A 5.8 kg battery is held on a drone's plastic tank by one webbing strap, 25 mm wide and 1.5 mm thick. The strap needs a fixed loop on each side of the pack, so 2,000 are wanted a year.

Datum: the point midway between two M4 threaded bosses on the tank.

- The bosses are 20 mm apart along the pack's side. Their flat tops are 16 mm across and stand 2.5 mm above the tank.
- The pack's side is 35 mm inboard. The strap bends over its upper edge, 57.5 mm above the bosses' tops.
- Load: in a hard landing the pack is thrown upward at 3 g, which pulls 92 N along the strap at each side.
- The strap is threaded through by hand and must not be cut by an edge.
- Crop chemicals drip on it, and it is rinsed daily.

A bent strip with a slot does this, laser-cut from 1.5 mm 304 stainless and bent once. It needs no coating against the chemicals. The slot's edges must be deburred, or they would cut the webbing.

The foot has two 4.5 mm holes, 20 mm apart. The ear rises toward the pack at 60°. The strap leaves for the pack's edge at about 68°, so it pulls nearly in the ear's plane and hardly bends it.

The slot is 27 × 4.5 mm, for webbing of 25 × 1.5 mm. Beyond it is a bar 4.5 mm wide. Taken as a simple beam it sees 92 × 27 / 8 = 310 N mm over 5.1 mm³, or 61 MPa.

The pull's upward part, 85 N, acts 12 mm from the screws: 1,020 N mm. Through the holes the foot's section modulus is 9.4 mm³, giving 109 MPa, about half the steel's yield.

The model, in OpenSCAD:

```openscad
// Strap anchor. A foot for two screws, and a slotted ear that rises toward -x.

$fn = 96;

STRAP_W = 25;
ANCHOR_T = 1.5;
ANCHOR_BEND = 60;
ANCHOR_SCREW_Y = 10;

ANCHOR_W = STRAP_W + 9;
ANCHOR_FOOT = 7;
ANCHOR_EAR = 14;
ANCHOR_SLOT = [5, 9.5];  // the slot, along the ear from the bend's end
ANCHOR_RADIUS = ANCHOR_T;

CORNER_R = 3;
SLOT_R = 1;
SCREW_D = 4.5;
BEND_STEPS = ceil($fn * ANCHOR_BEND / 360);
eps = 0.1;

// Side view points (x, z): on the bend, and in the ear's own frame.
function bend_point(r, a) =
    [-ANCHOR_FOOT - r * sin(a), ANCHOR_RADIUS + ANCHOR_T - r * cos(a)];

function ear_point(x, z) =
    bend_point(ANCHOR_RADIUS + ANCHOR_T - z, ANCHOR_BEND)
    + x * [cos(ANCHOR_BEND), -sin(ANCHOR_BEND)];

module side_view() {
    polygon(concat(
        [[ANCHOR_FOOT, 0], [ANCHOR_FOOT, ANCHOR_T]],
        [for (i = [0 : BEND_STEPS])
            bend_point(ANCHOR_RADIUS, ANCHOR_BEND * i / BEND_STEPS)],
        [ear_point(-ANCHOR_EAR, ANCHOR_T), ear_point(-ANCHOR_EAR, 0)],
        [for (i = [BEND_STEPS : -1 : 0])
            bend_point(ANCHOR_RADIUS + ANCHOR_T, ANCHOR_BEND * i / BEND_STEPS)]
    ));
}

// Places children on the ear; its underside runs along -x.
module on_ear() {
    translate([-ANCHOR_FOOT, 0, ANCHOR_RADIUS + ANCHOR_T])
        rotate([0, ANCHOR_BEND, 0])
            translate([0, 0, -ANCHOR_RADIUS - ANCHOR_T])
                children();
}

// Rounds the two corners of a plate that ends at x = length.
module corner_cuts(length) {
    for (side = [0, 1])
        mirror([0, side, 0])
            translate([length - CORNER_R, ANCHOR_W / 2 - CORNER_R, -1])
                linear_extrude(ANCHOR_T + 2)
                    difference() {
                        square(CORNER_R + eps);
                        circle(CORNER_R);
                    }
}

module slot() {
    translate([-(ANCHOR_SLOT[0] + ANCHOR_SLOT[1]) / 2, 0, -1])
        linear_extrude(4)
            offset(SLOT_R)
                square([ANCHOR_SLOT[1] - ANCHOR_SLOT[0] - 2 * SLOT_R,
                        STRAP_W + 2 - 2 * SLOT_R], center = true);
}

difference() {
    rotate([90, 0, 0])
        linear_extrude(ANCHOR_W, center = true)
            side_view();

    corner_cuts(ANCHOR_FOOT);
    on_ear() {
        mirror([1, 0, 0])
            corner_cuts(ANCHOR_EAR);
        slot();
    }

    for (y = [-ANCHOR_SCREW_Y, ANCHOR_SCREW_Y])
        translate([0, y, -1])
            cylinder(d = SCREW_D, h = 4);
}
```
